The hand of a heavy robot swings about a bend axis and carries the tool's reducer; every kilogram in it costs the arm about 17 N m of lifting torque. From the wrist centre, the bend reducer (200 mm spigot, eighteen M8 screws on 220 mm) seats 96 mm to one side, and a bearing 125 mm outside and 13 mm wide starts 79 mm to the other; the tool reducer (160 mm spigot, sixteen M8 on 178 mm) seats 195 mm forward. Two 125 mm gears run 101 to 121 mm out on the bearing side, on the bend axis and 120 mm forward, where a bearing cartridge with a 72 mm spigot, a 106 mm rim and four M6 screws on 84 mm seats at 62 mm. A shaft seal 115 mm outside and 9 mm wide starts at 69 mm, on the bearing's inner side. Round the bend axis, the wrist between the two supports reaches 62 mm to the bearing's side, where it is at most 128 mm across, and 64 mm to the reducer's side, where it is still about 130 mm across at 10 mm and then widens to 222 mm. The hand carries 280 kg at 270 mm forward and 4 kN m at peak, holds grease, and 800 are made yearly.

Weight decides the material: cast A356 has little more than a third of iron's density. Sand casting from a split pattern suits a closed, cored shape at this volume.

The housing straddles the wrist. On one side a drum about 280 mm across takes the bend reducer; on the other an oblong case holds the bearing and both gears. A web 150 mm wide ties the drum to the nose, so both supports share the load. At 4 kN m, each of the eighteen reducer screws carries 2 kN by friction.

The gear case follows its gears: pockets of about 132 mm leave some 12 mm of wall. The nose is about 195 mm across, which leaves 18 mm round the tool reducer's spigot for the M8 threads.

O-ring recesses sit at the mouths of the reducer bores. The drum and gear case are open outward for machining and assembly, and their faces are milled and tapped for covers.

The part in build123d (millimetres):

```python
"""Hand housing."""

import math
from collections import namedtuple
from build123d import *

Facing = namedtuple("Facing", "at d inner", defaults=[0])  # a round or ring-shaped face
Flat = namedtuple("Flat", "at length width")  # a face within a rectangle
Seat = namedtuple("Seat", "at d depth")  # a bore with a lead-in
Spigot = namedtuple("Spigot", "at d depth outer")  # a journal with a lead-in, and its shoulder
Groove = namedtuple("Groove", "at d cord")  # in a face, for an O-ring of that bore and cord
Gap = namedtuple("Gap", "at length width depth")  # between the prongs of a fork
ArcSlots = namedtuple("ArcSlots", "at d width depth spans")  # round-ended, on a circle; spans: (from, to) in degrees
KeySeat = namedtuple("KeySeat", "d z length")  # in a shaft along z, on its +x side
Keyway = namedtuple("Keyway", "d z0 z1 width rise", defaults=[6, 2.8])  # in a hub; DIN 6885
Neck = namedtuple("Neck", "d z0 z1")  # a round-cornered relief in a shaft
ClipGroove = namedtuple("ClipGroove", "d z0 z1")  # in a shaft, for a circlip; DIN 471
Spline = namedtuple("Spline", "d end way length", defaults=[30])  # on the end of a shaft that points this way along z
Holes = namedtuple("Holes", "at spots d depth kind sink fine", defaults=["clear", None, None])  # sink: counterbore (d, depth); fine: pitch
Races = namedtuple("Races", "d levels ball outer", defaults=[False])  # two rows of balls, each as one bead
Teeth = namedtuple("Teeth", "count z0 z1")
WAYS = {"+X": (1, 0, 0), "-X": (-1, 0, 0), "+Y": (0, 1, 0), "-Y": (0, -1, 0), "+Z": (0, 0, 1), "-Z": (0, 0, -1)}


def on(way, x=0, y=0, z=0):
    """The plane through a point that faces along an axis."""
    return Plane((x, y, z), x_dir=(0, 0, 1) if "X" in way else (1, 0, 0), z_dir=WAYS[way])


def polar(radius, angle):
    return radius * math.cos(math.radians(angle)), radius * math.sin(math.radians(angle))


def ring(d, count, start=0):
    return [polar(d / 2, start + 360 * k / count) for k in range(count)]


def mirrored(half):
    """A whole outline from the corners on one side of its first axis."""
    return half + [(u, -v, *rest) for u, v, *rest in reversed(half) if v]


def sleeve(outside, bore, z0, z1):
    return [(bore, z0), (outside, z0), (outside, z1), (bore, z1)]


HAND_BEND = 120
STOCK, DRAFT, PRINT = 4, 1.5, 40  # machining allowance, draft, length of a core print
FACE_CLEAR = 9  # what a cutter clears above a machined face
LEAD_IN = 0.6
PITCH = {4: 0.7, 5: 0.8, 6: 1, 8: 1.25, 10: 1.5, 12: 1.75, 16: 2, 20: 2.5}
CLEAR = {4: 4.5, 5: 5.5, 6: 6.6, 8: 9, 10: 11, 12: 13.5, 16: 17.5}  # ISO 273
TAP_RUN_OUT = 2.5  # pitches of drilled hole under a thread
DRILL_POINT = 0.3  # length of a 118 degree point, in diameters
KEY = 6
KEY_DEPTH = 3.5
MODULE = 2.5
PRESSURE_ANGLE = 20
BACKLASH = 0.08
SPLINE_MODULE = 1
SPLINE_PLAY = 0.04
SPLINE_NECK = 12
NECK_RADIUS = 1.5
MASTER_GAUGE = 6
LIMITS = {"k5": {20: (2, 11), 35: (2, 13), 50: (2, 13), 55: (2, 15), 100: (3, 18)},
          "g5": {20: (-16, -7)}, "g6": {100: (-34, -12)}, "g8": {120: (-66, -12)}, "G6": {55: (10, 29), 80: (10, 29)},
          "M6": {27: (-17, -4), 42: (-20, -4), 44: (-20, -4), 55: (-24, -5), 80: (-24, -5)},
          "N6": {55: (-33, -14), 80: (-33, -14), 110: (-38, -16)}, "P7": {125: (-68, -28), 180: (-68, -28)}}
GROOVES = {4: (5.2, 3.2), 2: (2.8, 1.55)}  # width and depth for each cord
O_RINGS = {"J1 case O-ring": (435, 4), "J1 carrier O-ring": (355, 4), "Pipe O-ring": (88, 4), "Carrier O-ring": (250, 4),
           "Motor O-ring": (125, 4), "Tube O-ring": (210, 4), "Small O-ring": (115, 4), "Neck O-ring": (106, 2), "Wrist O-ring": (160, 2),
           "J5 case O-ring": (200, 2), "Drum O-ring": (242, 2), "Cartridge O-ring": (92, 2), "Flange O-ring": (70, 2),
           "Hub O-ring": (340, 4)}
PLUG_THREAD = 10
PLUG_PITCH = 1
PLUG_LENGTH = 8
GREASE_WAY = 5


def fit(d, band):
    """A journal or seat is drawn in the middle of its band."""
    return round(d + sum(LIMITS[band][d]) / 2000, 2)


def sealed_seat(at, o_ring, depth):
    """A bore with a recess at its mouth, where an O-ring lies round the spigot."""
    d, cord = O_RINGS[o_ring]
    width, deep = GROOVES[cord]
    return [Seat(at, d, depth), Seat(at, d + 2 * width, deep)]


def grease_way(at, length, bore=GREASE_WAY, sink=None):
    """A port, and the drilling that leads on from it."""
    return [Holes(at, [(0, 0)], PLUG_THREAD, PLUG_LENGTH + 3 + (sink[1] if sink else 0), "tap", sink, PLUG_PITCH),
            Holes(at, [(0, 0)], bore, length, "pointed")]


def radial(d, angle, z, at=Plane.XY):
    """The plane that touches a round face from outside."""
    return Plane(at.location * Rot(0, 0, angle) * on("+X", d / 2, 0, z).location)


def gauge_hole(at):
    return Holes(at, [(0, 0)], MASTER_GAUGE, 7, "ream")


def spline_neck(spline):
    d, end, way, length = spline
    return Neck(d - 4.7 * SPLINE_MODULE, *sorted(end - way * z for z in (length, length + SPLINE_NECK)))


def spline_teeth(spline):
    d, end, way, length = spline
    return Teeth(d // SPLINE_MODULE - 2, *sorted((end, end - way * length)))


DRUM_LEDGE = 96
DRUM_FACE = 150
J5_CASE_HOLES = Holes(on("+Z", z=116), ring(220, 18), CLEAR[8], 20)
NOSE_FACE = 195
J6_CASE_HOLES = Holes(on("+Z", z=212), ring(178, 16, 11.25), CLEAR[8], 17)
CARTRIDGE_FACE = 62
CARTRIDGE_SPIGOT = 72
CARTRIDGE_SPOTS = ring(84, 4, 45)
HAND_SEAL_Z = 69
HAND_BEARING_Z = 79
CARTRIDGE_FLANGE = 106
CROSS_TEETH = Teeth(48, 101, 121)
CROSS_X = MODULE * CROSS_TEETH.count
DRUM = [(0, 66), (276, 66, 6), (282, 114), (279, DRUM_FACE + STOCK, 2), (0, DRUM_FACE + STOCK)]
DRUM_ROOM = [(0, 60), (192, 60), (192, DRUM_LEDGE + STOCK), (232, DRUM_LEDGE + STOCK), (235, DRUM_FACE + PRINT),
             (0, DRUM_FACE + PRINT)]
GEAR_CASE = mirrored([(-77, 79, 48), (200, 79, 48)])
GEAR_CASE_IN = 65
GEAR_FLOOR = 97
GEAR_FACE = 125
GEAR_POCKET = [(0, GEAR_FLOOR), (132, GEAR_FLOOR, 2), (134, GEAR_FACE + PRINT), (0, GEAR_FACE + PRINT)]
NOSE = [(0, 126), (110, 126, 10), (194, 160, 14), (196, NOSE_FACE + STOCK), (0, NOSE_FACE + STOCK)]
NOSE_ROOM = [(0, 136), (80, 136, 4), (84, 172), (152, 178), (152, NOSE_FACE + PRINT), (0, NOSE_FACE + PRINT)]
CROSS_BOSS = [(0, -10), (68, -10, 14), (74, 18, 20), (104, 44, 8), (116, 56, 8), (118, 70), (0, 70)]
CROSS_ROOM = [(0, 0), (50, 0, 8), (58, 17), (73, 28), (73, 38), (64, 42), (64, 110), (0, 110)]
DRUM_WEB = [(90, 66), (136, 66), (150, 40, 10), (192, 40), (192, 92, 14), (122, 148), (90, 148)]
DRUM_WEB_HALF = 75
NOSE_WAYS = [grease_way(radial(194, angle, 167, on("+X")), 58, 6) for angle in (22.5, 157.5)]
DRUM_SPOTS, DRUM_RIM = ring(262, 12, 15), Spigot(on("+Y", y=DRUM_FACE), 279, 12, 430)
COVER_SPOTS = [(x, side * v) for x, v in ((-54, 56), (40, 68), (80, 68), (176, 56)) for side in (1, -1)]
HAND_CUTS = {
    "drum": [Facing(DRUM_RIM.at, DRUM_RIM.outer, 200), DRUM_RIM, *sealed_seat(DRUM_RIM.at, "Drum O-ring", DRUM_FACE - DRUM_LEDGE),
             *sealed_seat(on("+Y", y=DRUM_LEDGE), "J5 case O-ring", 31),
             Holes(on("+Y", y=DRUM_LEDGE), J5_CASE_HOLES.spots, 8, 18, "tap"), Holes(on("+Y", y=DRUM_FACE), DRUM_SPOTS, 8, 18, "tap")],
    "gear case": [Flat(on("-Y", CROSS_X / 2, -GEAR_FACE), 300, 180), Seat(on("-Y", y=-GEAR_FLOOR), fit(125, "P7"), GEAR_FLOOR - HAND_BEARING_Z),
                  Seat(on("-Y", y=-HAND_BEARING_Z), 115, HAND_BEARING_Z - HAND_SEAL_Z),
                  Seat(on("-Y", CROSS_X, -GEAR_FLOOR), CARTRIDGE_FLANGE + 1, 5),
                  Seat(on("-Y", CROSS_X, 5 - GEAR_FLOOR), 101, GEAR_FLOOR - 5 - CARTRIDGE_FACE),
                  Seat(on("-Y", CROSS_X, -CARTRIDGE_FACE), CARTRIDGE_SPIGOT, 24),
                  Holes(on("-Y", CROSS_X, -CARTRIDGE_FACE), CARTRIDGE_SPOTS, 6, 12, "tap"),
                  Holes(on("-Y", y=-GEAR_FACE), COVER_SPOTS, 6, 14, "tap")],
    "nose": [Facing(on("+X", NOSE_FACE), 202, 120), *sealed_seat(on("+X", NOSE_FACE), "Wrist O-ring", 15),
             Holes(on("+X", NOSE_FACE), J6_CASE_HOLES.spots, 8, 15, "tap")],
    "jig": [*NOSE_WAYS[0], *NOSE_WAYS[1], gauge_hole(radial(195, 180, 186, on("+X"))), gauge_hole(radial(278, 270 - HAND_BEND, 80, on("+Y")))],
}


def outline(corners, at=Plane.XY):
    """A sketch through corners (u, v) or (u, v, radius)."""
    points = [c[:2] for c in corners]
    if sum(a[0] * b[1] - a[1] * b[0] for a, b in zip(points, points[1:] + points[:1])) < 0:
        points.reverse()
    with BuildSketch(at, mode=Mode.PRIVATE) as sketch:
        Polygon(*points, align=None)
        for u, v, radius in (c for c in corners if len(c) == 3):
            fillet(sketch.vertices().sort_by_distance((u, v, 0))[0], radius)
    return sketch.sketch


def turned(profile, at=Plane.XY, mode=Mode.ADD, arc=360):
    """Revolves a profile of (diameter, z) about the plane's z axis."""
    section = Plane(at.origin, x_dir=at.x_dir, z_dir=-at.y_dir)
    return revolve(outline([(d / 2, *rest) for d, *rest in profile], section), Axis(at.origin, at.z_dir), arc, mode=mode)


def rod(d, z0, z1, at=Plane.XY, mode=Mode.ADD):
    with Locations(at.offset((z0 + z1) / 2)):
        Cylinder(d / 2, abs(z1 - z0), mode=mode)


def prism(corners, z0, z1, at=Plane.XY, mode=Mode.ADD):
    extrude(outline(corners, at.offset(z0)), z1 - z0, dir=at.z_dir, mode=mode)


def slab(corners, at, heights, edge=0):
    """A cast block: an outline drawn with draft from the parting plane to each height, its far edges rounded."""
    with BuildPart(mode=Mode.PRIVATE) as block:
        for height in heights:
            way = at.z_dir * math.copysign(1, height)
            face = outline(corners, at).face()
            extrude(face if height > 0 else -face, abs(height), dir=way, taper=DRAFT)
            if edge:
                fillet(block.faces().sort_by(Axis(at.origin, way))[-1].edges(), edge)
    return block.part


def pitch_of(holes):
    return holes.fine or PITCH[holes.d]


def hole_profile(holes):
    d, depth = holes.d, holes.depth
    top = [(0, STOCK), (d, STOCK)]
    if holes.sink:
        wide, deep = holes.sink
        top = [(0, STOCK), (wide, STOCK), (wide, -deep), (d, -deep)]
    if holes.kind == "tap":
        core, floor = round(d - pitch_of(holes), 1), depth + TAP_RUN_OUT * pitch_of(holes)
        return top + [(d, -depth), (core, -depth), (core, -floor), (0, -floor)]
    floor = depth if holes.kind in ("ream", "bore") else depth + 1
    return top + [(d, -floor), (0, -floor - DRILL_POINT * d * (holes.kind == "pointed"))]


def machine(*groups):
    """Cuts lists of machined features from the part being built."""
    for cut in (cut for group in groups for cut in group):
        match cut:
            case Facing(at, d, inner):
                turned(sleeve(d, inner, 0, FACE_CLEAR), at, Mode.SUBTRACT)
            case Flat(at, length, width):
                with Locations(at.offset(FACE_CLEAR / 2)):
                    Box(length, width, FACE_CLEAR, mode=Mode.SUBTRACT)
            case Seat(at, d, depth):
                mouth = d + 2 * LEAD_IN
                turned([(0, 1), (mouth, 1), (mouth, 0), (d, -LEAD_IN), (d, -depth), (0, -depth)], at, Mode.SUBTRACT)
            case Spigot(at, d, depth, outer):
                tip = d - 2 * LEAD_IN
                turned([(tip, 1), (tip, 0), (d, -LEAD_IN), (d, -depth), (outer, -depth), (outer, 1)], at, Mode.SUBTRACT)
            case Groove(at, d, cord):
                width, depth = GROOVES[cord]
                turned(sleeve(d + 2 * width, d, -depth, 1), at, Mode.SUBTRACT)
            case Gap(at, length, width, depth):
                with Locations(at.offset(-depth / 2)):
                    Box(length, width, depth, mode=Mode.SUBTRACT)
            case ArcSlots(at, d, width, depth, spans):
                with BuildSketch(at, mode=Mode.PRIVATE) as slots:
                    for start, end in spans:
                        SlotArc(Edge.make_circle(d / 2, start_angle=start, end_angle=end), width)
                extrude(slots.sketch, depth, dir=-at.z_dir, mode=Mode.SUBTRACT)
            case KeySeat(d, z, length):
                with BuildSketch(on("+X", d / 2 - KEY_DEPTH, 0, z), mode=Mode.PRIVATE) as slot:
                    SlotOverall(length, KEY)
                extrude(slot.sketch, KEY_DEPTH, mode=Mode.SUBTRACT)
            case Keyway(d, z0, z1, width, rise):
                prism(mirrored([(0, width / 2), (d / 2 + rise, width / 2)]), z0, z1, mode=Mode.SUBTRACT)
            case Neck(d, z0, z1):
                turned([(d, z0, NECK_RADIUS), (d + 8, z0), (d + 8, z1), (d, z1, NECK_RADIUS)], mode=Mode.SUBTRACT)
            case ClipGroove(d, z0, z1):
                turned(sleeve(d + 8, d, z0, z1), mode=Mode.SUBTRACT)
            case Spline():
                machine([spline_neck(cut)])
                count, z0, z1 = spline_teeth(cut)
                add(tooth_gaps(Teeth(count, z0 - NECK_RADIUS, z1 + NECK_RADIUS), SPLINE_MODULE, SPLINE_PLAY), mode=Mode.SUBTRACT)
            case Races(d, levels, ball, outer):
                with Locations(*[(0, 0, z) for z in levels]):
                    Torus(d / 2, ball / 2 + 0.03 * outer, mode=Mode.SUBTRACT if outer else Mode.ADD)
            case Holes():
                drill = turned(hole_profile(cut), mode=Mode.PRIVATE)
                with Locations(cut.at), Locations(*cut.spots):
                    add(drill, mode=Mode.SUBTRACT)


def half_tooth(count, module, radius, backlash=BACKLASH):
    """Half the angle, in degrees, that an involute tooth takes up at a radius."""
    pitch_radius, pressure = module * count / 2, math.radians(PRESSURE_ANGLE)
    there = math.acos(min(1, pitch_radius * math.cos(pressure) / radius))
    return math.degrees((math.pi * module / 2 - backlash) / (2 * pitch_radius) + math.tan(pressure) - pressure - math.tan(there) + there)


def tooth_gaps(teeth, module, backlash):
    pitch_radius = module * teeth.count / 2
    root, tip = pitch_radius - 1.25 * module, pitch_radius + 1.1 * module
    start = max(root, pitch_radius * math.cos(math.radians(PRESSURE_ANGLE)))
    foot, *flank = [polar(r, 180 / teeth.count - half_tooth(teeth.count, module, r, backlash)) for r in (root, start, pitch_radius, tip)]
    with BuildPart(mode=Mode.PRIVATE) as gaps:
        with BuildSketch(Plane.XY.offset(teeth.z0)):
            with PolarLocations(0, teeth.count, 180 / teeth.count):
                add(tooth_gap([foot], flank))
        extrude(amount=teeth.z1 - teeth.z0, dir=(0, 0, 1))
    return gaps.part


def tooth_gap(floor, flank, at=Plane.XY):
    """The gap between two teeth, from the corners of its floor and an odd number of points on one flank."""
    with BuildSketch(at, mode=Mode.PRIVATE) as gap:
        with BuildLine():
            Polyline(*dict.fromkeys([(floor[0][0], 0), *floor, flank[0]]))
            for k in range(0, len(flank) - 1, 2):
                ThreePointArc(*flank[k:k + 3])
            Line(flank[-1], (flank[-1][0], 0))
            mirror(about=Plane.XZ)
        make_face()
    return gap.sketch


def hand_housing_skin():
    with BuildPart() as skin:
        add(slab(GEAR_CASE, on("-Y", y=-GEAR_FACE - STOCK), [GEAR_CASE_IN - GEAR_FACE - STOCK], 12))
        turned(NOSE, on("+X"))
        turned(CROSS_BOSS, on("-Y", CROSS_X))
        add(slab(DRUM_WEB, Plane.XY, [DRUM_WEB_HALF, -DRUM_WEB_HALF], 8))
        turned(DRUM, on("+Y"))
    return skin.part


def hand_housing_room():
    with BuildPart() as room:
        turned(NOSE_ROOM, on("+X"))
        turned(CROSS_ROOM, on("-Y", CROSS_X))
        for x in (0, CROSS_X):
            turned(GEAR_POCKET, on("-Y", x))
        rod(107, GEAR_CASE_IN - 5, GEAR_FACE, on("-Y"))
        turned(DRUM_ROOM, on("+Y"))
    return room.part


skin = hand_housing_skin()
room = hand_housing_room()
cuts = HAND_CUTS

with BuildPart() as part:
    add(skin)
    add(room, mode=Mode.SUBTRACT)
    machine(*cuts.values())

result = part.part
```
